- Joins the knee drive of a walking brace to its thigh cuff, and closes the knee lock. 30 a year, indoors.
- Datum: knee axis, x forward, y up, mm. The inner face lies on the chassis posts.
- The knee drive's cap, 93 mm across, turns on the knee axis at this part's level. This part must clear it.
- Posts, M5: (-28, 100), (41, 52), (10, 98). The first two also take spacers with 7 mm pilots, 2 long, from outside.
- Lock pivots, 6 mm pins: (21, 68), (-13, 99).
- A 5 mm lock pin passes through at (-14, 84) and moves 10 forward and 3 up. This part stops it at the rear.
- Solenoid outside, M3 from inside: (26, 85.5), (44, 85.5). Moving lock parts pass 0.3 under the inner face.
- Pod base outside, M3: (30, 99.5), (55, 66), (55, 22), (-19, 62). Its bulkhead passes behind this part, with its front face at x = -24.5 and its top at y = 90.5.
- Electronics box outside, M4: (±11, 138), (±11, 162).
- Cuff inside, M4 from outside: (±10, 128), (±10, 218), and (-13.5 and 2.5, 175 and 201). The box lies over the lower ones.
- A screwdriver passes at (62, 42).
- Load: 80 N m in the plate's plane.

Everything mounts on two parallel faces, so a flat plate does the job: 4 mm 6061-T6, laser-cut, with pilots, pivot holes, threads and countersinks made in a jig. Above the knee it is 40 mm wide with a 10 mm slot. The weakest sections are at y = 175 and 201, where two countersinks lie off centre. About 730 mm³ of section modulus is left there, so even the full 80 N m gives about 110 MPa, well under yield.

Below, the plate widens to reach posts, pivots and solenoid. The lock pin gets a 16 × 11 mm window whose rear edge is its stop. The cuff screws are countersunk so that the box lies flat over the lower ones. The solenoid's screws are sunk 1 mm below the inner face, out of the way of the lock. A notch of 5 mm radius in the front edge lets the screwdriver by.

The part in OpenSCAD (millimetres):

```openscad
// Outer upright.

$fn = 96;
eps = 0.01;

CLEAR = [[2, 2.4], [2.5, 2.9], [3, 3.4], [4, 4.5], [5, 5.5]];  // ISO 273 clearance holes
UPRIGHT_T = 4;
UPRIGHT_W = 40;
UPRIGHT_TOP = 227;
UPRIGHT_CORNER = 8;
POSTS = [[-28, 100], [41, 52], [10, 98]];
SPACER_PILOT_D = 7;
PAWL_PIVOT = [21, 68];
CRANK_PIVOT = [-13, 99];
CRANK_L = 15;
OVER_CENTRE = 4;
PIVOT_D = 6;
TOGGLE_PIN_D = 5;
RUNNING = 0.05;
STROKE = 10;
SOLENOID_UP = 85.5;
SOLENOID_SIZE = [32, 18, 16];
SOLENOID_PITCH = 18;
SOLENOID_SUNK = 1;
FORK_FRONT = 11;
LOCK_SPRING_FITTED = 22;
BULKHEAD_X = -24.5;
BASE_SCREWS = [[30, 99.5], [55, 66], [55, 22], [-19, 62]];
COVER_SCREWS = [[-66, 80], [-67, 14], [62, 42]];
BOX_MOUNTS = [for (x = [-11, 11], y = [138, 162]) [x, y]];
CUFF_SCREWS = [for (x = [-10, 10], y = [128, 218]) [x, y]];
BAND_UP = 188;
PLUG_X = -5.5;
BAND_SCREW_PITCH = [16, 26];

function step(point, length, angle) = point + length * [sin(angle), cos(angle)];

function corners(size, centre = [0, 0]) =
    [for (i = [-1, 1], j = [-1, 1]) centre + [i * size[0], j * size[1]] / 2];

TOGGLE_PIN = step(CRANK_PIVOT, CRANK_L, 180 + OVER_CENTRE);
SOLENOID_X = TOGGLE_PIN[0] + FORK_FRONT + LOCK_SPRING_FITTED;
SOLENOID_SCREWS = [for (k = [-1, 1]) [SOLENOID_X + (SOLENOID_SIZE[0] + k * SOLENOID_PITCH) / 2, SOLENOID_UP]];
BAND_SCREWS = corners(BAND_SCREW_PITCH, [PLUG_X, BAND_UP]);

module bores(points, diameter) {
    for (p = points)
        translate([p[0], p[1], -eps])
            cylinder(d = diameter, h = UPRIGHT_T + 2 * eps);
}

// Clearance holes for ISO 10642 screws whose heads lie in the face at z, or sunk under it; way: -1 if that face looks down.
module countersinks(points, size, z, way = 1, sunk = 0) {
    mouth = 1.12 * size + 0.05 + sunk;
    hole = lookup(size, CLEAR) / 2;
    depth = mouth - hole;
    bores(points, 2 * hole);
    for (p = points)
        translate([p[0], p[1], z])
            mirror([0, 0, way < 0 ? 1 : 0])
                translate([0, 0, -depth])
                    cylinder(r1 = hole, r2 = mouth + eps, h = depth + eps);
}

// Points of the arc of radius r that rounds corner p between its neighbours a and b.
function arc(a, p, b, r) =
    let (
        u = (a - p) / norm(a - p),
        v = (b - p) / norm(b - p),
        h = acos(u * v) / 2,
        centre = p + (u + v) / norm(u + v) * r / sin(h),
        from = p + u * r / tan(h) - centre,
        start = atan2(from[1], from[0]),
        sweep = (180 - 2 * h) * sign(cross(-u, v)),
        n = ceil(abs(sweep) / 2)
    )
    [for (i = [0:n]) centre + r * [cos(start + sweep * i / n), sin(start + sweep * i / n)]];

// A polygon with a radius at each corner.
module outline(points, radii) {
    n = len(points);
    polygon([for (i = [0:n - 1])
        each arc(points[(i + n - 1) % n], points[i], points[(i + 1) % n], radii[i])]);
}

half = UPRIGHT_W / 2;
rear = BULKHEAD_X + 0.5;
x = POSTS[0][0];
y = POSTS[0][1];
ear = 7.5;

module profile() {
    difference() {
        outline([[-half, UPRIGHT_TOP], [-half, y + ear], [x - ear, y + ear], [x - ear, y - ear],
                 [rear, y - ear], [rear, 54], [-14, 50], [24, 46],
                 [50, 14], [61, 14], [61, 72], [50, 78],
                 [50, 94], [38, 104.5], [half, 104.5], [half, UPRIGHT_TOP]],
                [UPRIGHT_CORNER, 6, 7, 7, 2, 5, 20, 40, 4, 4, 5, 3, 4, 4, 3, UPRIGHT_CORNER]);
        // window for the toggle pin; its rear edge is the stop past centre
        translate([TOGGLE_PIN[0] + STROKE / 2 + 0.5, SOLENOID_UP])
            offset(r = 2.5)
                square([STROKE + TOGGLE_PIN_D + 1 - 2 * 2.5, 11 - 2 * 2.5], center = true);
        translate([0, 140])
            hull()
                for (k = [-1, 1])
                    translate([0, k * (52 - 10) / 2])
                        circle(d = 10);
        // way for the driver
        translate(COVER_SCREWS[2])
            circle(5);
    }
}

module upright() {
    difference() {
        linear_extrude(UPRIGHT_T)
            profile();
        bores([POSTS[0], POSTS[1]], SPACER_PILOT_D);
        bores([POSTS[2]], lookup(5, CLEAR));
        bores([PAWL_PIVOT, CRANK_PIVOT], PIVOT_D + RUNNING);
        countersinks(SOLENOID_SCREWS, 3, 0, -1, SOLENOID_SUNK);
        bores(BASE_SCREWS, 3);
        bores(BOX_MOUNTS, 4);
        countersinks(concat(CUFF_SCREWS, BAND_SCREWS), 4, UPRIGHT_T);
    }
}

upright();
```
